- Job: grips the floor for a robot cleaner of 3.4 kg that drives on tiles, wood and carpet and climbs door sills.
- Hub: rim 58.4 mm across and 18 mm wide. A ridge 0.8 mm high runs round its middle, 2.4 mm wide at its foot, with six gaps of 5 mm.
- The axle must ride 32 mm above the floor.
- Room, from the axle and the rim's middle plane: 33.5 mm to the nearest housing, 10 mm to the gear case on one side and 11 mm to a wall on the other.
- Torque: 0.5 N m at most. Load: up to 33 N on one wheel.
- Wet floors while mopping; it must not mark them.
- It is fitted by hand, with no drying time. 120,000 a year.

Grip on sills and quick fitting decide this part. It is moulded by itself in TPE and stretched onto the hub, which needs no glue.

Outside it is 64 mm across, as the axle's height asks, and 18 mm wide. Inside it is 57.8 mm, 0.6 mm less than the rim, so a stretch of 1 % holds it tight. An inner groove takes the hub's ridge and keeps the tyre from walking sideways. Six keys fill the ridge's gaps: 0.5 N m at the rim is 500 / 29.2 = 17 N, about 3 N a key, so the tyre cannot creep round even when wet.

The tread has 32 zigzag grooves, 1.3 mm wide measured round the tyre, 1.16 mm square across their slant, and 1.1 mm deep, whose edges can hook a sill. Two ring grooves 0.4 mm deep cross them. Under the zigzags 2 mm of rubber remains, and 1.2 mm over the ridge. The shoulders are bevelled.

The ring is soft enough to fold inward out of the tread's mould.

The model, in FreeCAD:

```python
"""Tyre."""

import math
import FreeCAD as App
import Part
from FreeCAD import Vector

TYRE_D = 64
TYRE_W = 18
HUB_D = 58.4
TREADS = 32
TYRE_STRETCH, TYRE_KEYS, TYRE_KEY_W = 0.3, 6, 5  # the tyre's inside is moulded that much smaller in radius than the hub, and its keys fill gaps in the hub's ridge

Z = Vector(0, 0, 1)


def turned(points, seam):
    """Revolves a profile that is drawn in (r, z) about the upright through the origin.

    The seam lies in a tread groove that crosses a key, that far beside the groove's middle.
    """
    corners = [Vector(x, 0, z) for x, z in points]
    profile = Part.Face(Part.makePolygon(corners + corners[:1]))
    angle = 360 * 2.5 / TREADS + math.degrees(math.asin(seam / (TYRE_D / 2)))
    return profile.revolve(Vector(0, 0, 0), Z, 360).rotated(Vector(0, 0, 0), Z, angle)


def hub_rim(less=0):
    r, half = HUB_D / 2 - less, TYRE_W / 2
    return [(r - 0.1, -half), (r, -1.2), (r + 0.8, -0.8), (r + 0.8, 0.8), (r, 1.2), (r - 0.1, half)]


def tyre_keys(less=0):
    inside = Part.makeCylinder(HUB_D / 2 - less, 4, Vector(0, 0, -2))
    bar = Part.makeBox(HUB_D / 2 + 1, TYRE_KEY_W, 2.4, Vector(0, -TYRE_KEY_W / 2, -1.2))
    return [bar.rotated(Vector(0, 0, 0), Z, 360 * (k + 0.5) / TYRE_KEYS).cut(inside) for k in range(TYRE_KEYS)]


def make_tyre():
    r, half, zig, groove, ring_groove = TYRE_D / 2, TYRE_W / 2, 1.2, 1.3, 0.4
    line = [(zig * (-1) ** k, (k - 2) * (half + 0.5) / 2) for k in range(5)]
    zigzag = [(u - groove / 2, w) for u, w in line] + [(u + groove / 2, w) for u, w in reversed(line)]

    tyre = turned(hub_rim(TYRE_STRETCH) + [(r - 0.9, half), (r, half - 2.2), (r, 2.2 - half), (r - 0.9, -half)], 0.4)
    tyre = tyre.fuse(tyre_keys(TYRE_STRETCH))

    corners = [Vector(r - 1.1, u, w) for u, w in zigzag]
    cutter = Part.Face(Part.makePolygon(corners + corners[:1])).extrude(Vector(2, 0, 0))
    tyre = tyre.cut([cutter.rotated(Vector(0, 0, 0), Z, 360 * (k + 0.5) / TREADS) for k in range(TREADS)])

    for u, w in line[1::2]:  # between the middle row of blocks and the shoulders
        tyre = tyre.cut(turned([(r - ring_groove, w), (r + ring_groove, w - 2 * ring_groove), (r + ring_groove, w + 2 * ring_groove)], u))
    return tyre.removeSplitter()


result = make_tyre()
Part.show(result)
```
